- Job: carries light from lamps on a circuit board to the seven strokes of a large digit, each stroke lit evenly and none lighting its neighbour.
- Datum: the board's top face, at the digit's centre.
- Board: 1.6 mm thick, with two 2.7 mm holes at x = ±24.5 mm. The lamps sit under the strokes.
- Case deck: its flat underside is 9.8 mm above the datum. The board is screwed up toward it.
- Digit: 40.4 x 72.4 mm overall, strokes 4.4 mm wide and at least 3.6 mm apart.
- Loads: only its own weight, in parcel shocks of 50 g. Dry, indoors.
- Yearly need: 20,000.

Every stroke gets its own well, open from lamp to deck. The wells are 0.9 mm larger than the strokes all round, so a small shift of the board puts no shadow in a window. Strokes 3.6 mm apart still leave about 1.8 mm of wall between wells.

White ABS reflects the light up the well, so no coating is needed. It is injection moulded with 0.5° of draft, and the wells widen toward the deck.

The block is 45 x 77 mm and 9.8 mm high, which fills the space between board and deck; the two trap it, and it needs no screws. Two pockets of 27 x 25 mm, inside the digit's loops, leave walls of about 1.4 mm beside the wells instead of thick lumps that would sink.

Two 2.4 mm pegs on small ears drop into the board's holes. They are 1.6 mm long, so they end flush beneath it.

CAD program (FreeCAD, mm):

```python
"""Light guide. A well for each stroke; two pegs place it on the board.

z = 0 is the table under the case; the datum, the board's top face, lies at z = 42.4.
"""

import math
import FreeCAD as App
import Part
from FreeCAD import Vector

FINE_DRAFT = 0.5
DECK_Z = 52.2
DIGIT_W, DIGIT_H, STROKE, STROKE_R, DIGIT_GAP = 40.4, 72.4, 4.4, 0.5, 2.6
BOARD_T = 1.6
BOARD_Z = 40.8
BOARD_TOP = BOARD_Z + BOARD_T
GUIDE_WALL = 1.4
GUIDE_OVER = 0.9
GUIDE_R = 4
GUIDE_W, GUIDE_H = (size + 2 * (GUIDE_OVER + GUIDE_WALL) for size in (DIGIT_W, DIGIT_H))
PEG_D = 2.4
PEGS = [(-24.5, 0), (24.5, 0)]


def shifted(points, gaps):
    """A polyline with each of its legs moved to the left by its gap."""
    points = [Vector(x, y, 0) for x, y in points]
    legs = [(b - a).normalize() for a, b in zip(points, points[1:])]
    sides = [Vector(-leg.y, leg.x, 0) * gap for leg, gap in zip(legs, gaps)]
    moved = [points[0] + sides[0]]
    for k, corner in enumerate(points[1:-1]):
        run = (sides[k + 1] - sides[k]).cross(legs[k + 1]).z / legs[k].cross(legs[k + 1]).z
        moved.append(corner + sides[k] + legs[k] * run)
    moved.append(points[-1] + sides[-1])
    return [(p.x, p.y) for p in moved]


def rounded(points, radius, z):
    """A polygon at height z with a radius at each corner."""
    corners = [Vector(x, y, z) for x, y in points]
    arcs = []
    for k, corner in enumerate(corners):
        back = (corners[k - 1] - corner).normalize()
        ahead = (corners[(k + 1) % len(corners)] - corner).normalize()
        half = back.getAngle(ahead) / 2
        reach = radius / math.tan(half)
        middle = (back + ahead).normalize() * (radius / math.sin(half) - radius)
        arcs.append((corner + back * reach, corner + middle, corner + ahead * reach))
    edges = []
    for k, arc in enumerate(arcs):
        edges.append(Part.Arc(*arc).toShape())
        edges.append(Part.LineSegment(arc[2], arcs[(k + 1) % len(arcs)][0]).toShape())
    return Part.Wire(edges)


def block(w, h, r, y, z0, z1, taper):
    """A drafted block with rounded corners, w by h at z0, centred on (0, y)."""
    wires = []
    for z in (z0, z1):
        inset = (z - z0) * math.tan(math.radians(taper))
        a, b = w / 2 - inset, h / 2 - inset
        wires.append(rounded([(-a, y - b), (a, y - b), (a, y + b), (-a, y + b)], r - inset, z))
    return Part.makeLoft(wires, True, True)


def post(d, z0, z1, x, y):
    """A drafted boss or core pin from z0 to its free end, d across, at z1."""
    length = abs(z1 - z0)
    root = d / 2 + length * math.tan(math.radians(FINE_DRAFT))
    return Part.makeCone(root, d / 2, length, Vector(x, y, z0), Vector(0, 0, math.copysign(1, z1 - z0)))


def segments():
    """The seven strokes of the digit: a to g."""
    w, h, t, g = DIGIT_W / 2, DIGIT_H / 2, STROKE, DIGIT_GAP
    top = [(g - w, h), (g + t - w, h - t), (w - g - t, h - t), (w - g, h)]
    side = [(w, h - g - 1), (w - t, h - g - t - 1), (w - t, g + t * 0.7), (w, g)]
    middle = [(g - w, 0), (g + t * 0.7 - w, -t / 2), (w - g - t * 0.7, -t / 2), (w - g, 0), (w - g - t * 0.7, t / 2), (g + t * 0.7 - w, t / 2)]
    flip = lambda shape, sx, sy: [(sx * x, sy * y) for x, y in shape]
    return [top, side, flip(side, 1, -1), flip(top, 1, -1), flip(side, -1, -1), flip(side, -1, 1), middle]


def digit(z0, z1, inset=0):
    """The strokes as drafted prisms, largest at z0."""
    strokes = []
    for shape in segments():
        a, b, c = (Vector(x, y, 0) for x, y in shape[:3])
        left = math.copysign(1, (b - a).cross(c - b).z)
        wires = []
        for z in (z0, z1):
            gap = left * (inset + abs(z - z0) * math.tan(math.radians(FINE_DRAFT)))
            outline = shifted(shape + shape[:2], [gap] * (len(shape) + 1))[1:-1]
            wires.append(rounded(outline, STROKE_R, z))
        strokes.append(Part.makeLoft(wires, True, True))
    return strokes


top, hollow, wall = DECK_Z, (DIGIT_H - 3 * STROKE) / 2, GUIDE_OVER + GUIDE_WALL
guide = block(GUIDE_W, GUIDE_H, GUIDE_R, 0, BOARD_TOP, top, FINE_DRAFT)
for y in (-(hollow + STROKE) / 2, (hollow + STROKE) / 2):
    guide = guide.cut(block(DIGIT_W - 2 * (STROKE + wall), hollow - 2 * wall, 1, y, BOARD_TOP, top, -FINE_DRAFT))
for x, y in PEGS:
    guide = guide.fuse(post(PEG_D + 3, BOARD_TOP, BOARD_TOP + 1.6, x, y))
    guide = guide.fuse(post(PEG_D, BOARD_TOP, BOARD_Z, x, y))
guide = guide.removeSplitter()
for stroke in digit(top, BOARD_TOP, -GUIDE_OVER):
    guide = guide.cut(stroke)

result = guide
Part.show(result)
```
